The hip yaw drive is a cylinder, 84 mm in diameter, standing in the front half of the thigh. Your part holds it there from behind.

Measure from the drive's axis and its lower, output face (z = 0, up positive). The thigh's flat joint face lies in the plane of the axis. It has four M4 threads, 9.4 mm deep, 46.3 mm to each side at z = 9 and z = 29. The thigh is 100 mm wide there, and your part should carry on its outline. Directly below turns a hub, 86 mm across, with its top at z = 0 and a 2 mm chamfer on the rim.

The drive's peak torque is 88 N m, and friction alone should hold it. Count on 3 kN from each screw and a friction coefficient of 0.15. We build 8,000 legs a year, for indoor use with frequent falls.

Friction has to hold 88 N m. Four screws press each half of the joint on the drive with 12 kN, so 0.15 x 2 x 12,000 x 0.042 = 151 N m. That works only if the drive takes all the force, so the clamp's ends stop 0.4 mm short of the thigh.

It is a half ring in die-cast A380, with its seat bored to 84 mm after casting. The seat bears on two bands. Between them, from z = 13 to 25, the bore is relieved by 3.5 mm, so that it grips near both ends and the metal there stays thin. Away from the screw pockets, the ring is 6 to 9 mm thick at the bands.

The screw heads sit in pockets from the rear, with 7.6 mm of metal under them. The lower edge ends 0.1 mm above the output face, and the hub's chamfer keeps its rim about 0.75 away. The top slopes down to the rear.

The part in CadQuery (millimetres):

```python
"""Hip yaw clamp. X points forward and Z up, from an origin on the hip's roll axis: the drive's axis stands at x = 25, and its output face lies at z = -136."""

import math
import cadquery as cq

HIP_YAW_X = 25
DRIVE_D = 84
SCREW_CLEARANCE = 4.5
SCREW_HEAD = 7  # ISO 4762, M4
CLAMP_GAP = 0.4  # left under a strap, so that its screws draw it tight
ROLL_FACE = 25  # output face of the hip roll drive, and parting of the upper thigh
YAW_FACE = -136  # output face of the hip yaw drive, under the roll axis
# rows: z, -left, -right, back, front, n, mid
UPPER_THIGH_ROWS = [(YAW_FACE, -50, 50, -24, 73, 2.2, ROLL_FACE), (-100, -50, 50, -23, 76, 2.3, ROLL_FACE), (-68, -46, 46, -23, 76, 2.6, ROLL_FACE)]
YAW_CLAMP_TOP = -95


def section(z, y0, y1, back, n, mid, slope):
    """The outline at height z of the half behind mid: y0 to y1 wide at mid, and reaching to back. n: 2 an ellipse, 6 nearly square. It leans in from mid by slope, the draft."""
    y, half, high = (y0 + y1) / 2, (y1 - y0) / 2, back - mid
    lean = min(slope * abs(high), 0.6 * half)
    fine = []
    for k in range(401):
        t = k * math.pi / 400
        rise = abs(math.sin(t)) ** (2 / n) if 0 < k < 400 else 0
        across = math.copysign(abs(math.cos(t)) ** (2 / n), math.cos(t))
        fine.append(cq.Vector(mid + high * rise, y + (half - lean * rise) * across, z))
    run = [0]
    for a, b in zip(fine, fine[1:]):
        run.append(run[-1] + (b - a).Length)
    points = [fine[0]]
    for k in range(1, 12):
        s = run[-1] * k / 12
        i = max(j for j in range(400) if run[j] <= s)
        points.append(fine[i] + (fine[i + 1] - fine[i]) * ((s - run[i]) / (run[i + 1] - run[i])))
    points.append(fine[-1])
    ways = [cq.Vector(way * high, -lean, 0).normalized() * (run[-1] / 12) for way in (1, -1)]
    curve = cq.Edge.makeSpline(points, tangents=ways, parameters=list(range(13)), scale=False)
    return cq.Wire.assembleEdges([curve, cq.Edge.makeLine(points[-1], points[0])])


def even(rows):
    """Rows at even steps, on curves that pass through the given ones and never overshoot them: a loft through uneven sections bulges."""
    steps = [math.hypot(b[0] - a[0], max(abs(v - u) for u, v in zip(a[1:5], b[1:5]))) for a, b in zip(rows, rows[1:])]
    rates = [[(v - u) / h for u, v in zip(a, b)] for a, b, h in zip(rows, rows[1:], steps)]
    slopes = [rates[0], *([2 * p * q / (p + q) if p * q > 0 else 0 for p, q in zip(a, b)] for a, b in zip(rates, rates[1:])), rates[-1]]
    out, count = [], min(max(round(sum(steps) / 15), 16), 32)
    for i in range(count):
        s, k = i * sum(steps) / (count - 1), 0
        while k < len(steps) - 1 and s > steps[k]:
            s, k = s - steps[k], k + 1
        t, h = s / steps[k], steps[k]
        out.append([(1 + 2 * t) * (1 - t) ** 2 * a + t * (1 - t) ** 2 * h * p + t * t * (3 - 2 * t) * b + t * t * (t - 1) * h * q
                    for a, b, p, q in zip(rows[k], rows[k + 1], slopes[k], slopes[k + 1])])
    return out


def body(rows, draft=1.5):
    """The smooth rear half of a solid along Z through rows."""
    rows = even(rows)
    wires = []
    for k, (z, y0, y1, back, front, n, mid) in enumerate(rows):
        a, b = rows[max(k - 1, 0)], rows[min(k + 1, len(rows) - 1)]
        steep = min(math.hypot(1, max(abs(b[1] - a[1]), abs(b[2] - a[2])) / (b[0] - a[0])), 4)
        wires.append(section(z, y0, y1, back, n, mid, math.tan(math.radians(draft)) * steep))
    return cq.Workplane(obj=cq.Solid.makeLoft(wires))


# the outside, trimmed to the strap's height and parting
outline = (
    cq.Workplane("XZ")
    .polyline([(ROLL_FACE - CLAMP_GAP, YAW_FACE + 0.1), (ROLL_FACE - CLAMP_GAP, YAW_CLAMP_TOP + 5), (-30, YAW_CLAMP_TOP - 9), (-30, YAW_FACE + 0.8)])
    .close()
    .extrude(60, both=True)
)
clamp = body(UPPER_THIGH_ROWS).intersect(outline)

# the cored room round the drive, with drafted ends and broken edges
room_d, room_length = DRIVE_D + 7, 12
lean = room_d * math.tan(math.radians(1))
wedge = (
    cq.Workplane("XZ", origin=(HIP_YAW_X, 0, -123))
    .polyline([(1, 0), (-room_d, lean), (-room_d, room_length - lean), (1, room_length)])
    .close()
    .extrude(room_d, both=True)
)
room = (
    cq.Workplane("XY", origin=(HIP_YAW_X, 0, -123))
    .circle(room_d / 2)
    .extrude(room_length)
    .edges("%CIRCLE")
    .chamfer(2)
    .intersect(wedge)
)
clamp = clamp.cut(room)

# the bored seat of the drive
seat = cq.Workplane("XY", origin=(HIP_YAW_X, 0, YAW_FACE)).circle(DRIVE_D / 2).extrude(48)
clamp = clamp.cut(seat)

# the cored pockets for the screw heads, and the clearance holes
head_r = (SCREW_HEAD + 0.7) / 2
pocket = cq.Solid.makeCone(head_r, head_r + 60 * math.tan(math.radians(1)), 60, cq.Vector(0, 0, 0), cq.Vector(0, 0, -1))
screws = cq.Workplane("YZ", origin=(ROLL_FACE - 8, 0, -117)).rarray(2 * 46.3, 20, 2, 2)
clamp = clamp.cut(screws.eachpoint(lambda loc: pocket.moved(loc), useLocalCoordinates=True))
clamp = clamp.cut(screws.circle(SCREW_CLEARANCE / 2).extrude(8.3))

result = clamp
```
